Where the pinion shaft leaves a helicopter's oil-filled gear case, something must hold its bearing in place and keep the oil in. Taking the case's flat end face as datum, the 47 mm bearing bore opens there and the bearing's outer ring ends 5 mm inside; four M4 threads lie on a 60 mm circle, a hardened 25 mm sleeve on the shaft turns at 4,275 rpm in a standard 25 × 35 × 7 mm lip seal, and a pulley starts 22 mm outside. The gear teeth push the bearing outward with about 160 N, the oil stands up to 9 mm below the shaft's centre, and 24 are needed a year.

Spigot, seal seat and flange must share one axis, so the cap is turned from 6061-T6, and its four 4.5 mm screw holes are drilled in a jig.

A 5 mm spigot, 46.9 mm across, centres in the 47 mm bore and ends on the bearing's outer ring. That stops the 160 N with metal. A groove 2.6 mm wide and 43.9 mm across takes a 2 mm O-ring, because the oil stands above the bottom of the bore.

The flange is 70 mm across and 4 mm thick. A 44 mm collar rises to 11 mm and holds the seal in a seat 35 mm across and 7 mm deep, which leaves 11 mm to the pulley. Behind the seal the bore narrows to 27 mm. This gives the seal a shoulder to be pressed against, and still clears the turning sleeve by 1 mm all round.

The part in OpenSCAD (millimetres):

```openscad
// Pinion cap.

$fn = 192;
eps = 0.01;

CLEAR_M4 = 4.5;
BEARING_3204 = [20, 47, 20.6];
SEAL = [25, 35, 7];
SEAL_RING = [20, 25, 30];
CORD_GROOVE = 2.6;
CORD_DEPTH = 1.55;
CASE_BACK = 109;
PINION_PCD = 60;
CAP_T = 4;
FREEWHEEL = 134;
PINION_BEARING = FREEWHEEL - SEAL_RING[2] - BEARING_3204[2];
PINION_COLLAR = PINION_BEARING + BEARING_3204[2];

seat = BEARING_3204[1];
spigot = PINION_COLLAR - CASE_BACK;

// The outline of lands [diameter, where it ends] that follow each other along z from start.
function steps(start, lands) = [
    for (i = [0 : len(lands) - 1])
        for (z = [i == 0 ? start : lands[i - 1][1], lands[i][1]])
            [lands[i][0] / 2, z]
];

function unit(v) = v / norm(v);

// The loop, counterclockwise, with its square outer corners chamfered.
function chamfered(loop, edge) = [
    for (i = [0 : len(loop) - 1])
        let (
            n = len(loop),
            here = loop[i],
            a = unit(here - loop[(i + n - 1) % n]),
            b = unit(loop[(i + 1) % n] - here)
        )
        each a[0] * b[1] - a[1] * b[0] > 0.99
            ? [here - a * edge, here + b * edge]
            : [here]
];

// Revolves the section between two outlines, with its square outer corners chamfered.
module turned(outside, inside, edge = 0.4) {
    loop = concat(outside, [for (i = [len(inside) - 1 : -1 : 0]) inside[i]]);
    rotate_extrude()
        polygon(chamfered(loop, edge));
}

module groove(d1, d2, start, width) {
    rotate_extrude()
        translate([d1 / 2, start])
            square([(d2 - d1) / 2, width]);
}

module bolt_circle(diameter, count = 4, start = 45) {
    for (k = [0 : count - 1])
        rotate([0, 0, start + k * 360 / count])
            translate([diameter / 2, 0, 0])
                children();
}

difference() {
    turned(
        steps(spigot, [[seat - 0.1, 0], [PINION_PCD + 10, CAP_T], [44, 11]]),
        steps(spigot, [[39, 1], [27, 11 - SEAL[2]], [SEAL[1], 11]])
    );
    groove(seat - 2 * CORD_DEPTH, seat, spigot + 1, CORD_GROOVE);
    bolt_circle(PINION_PCD)
        translate([0, 0, -eps])
            cylinder(d = CLEAR_M4, h = CAP_T + 2 * eps);
}
```
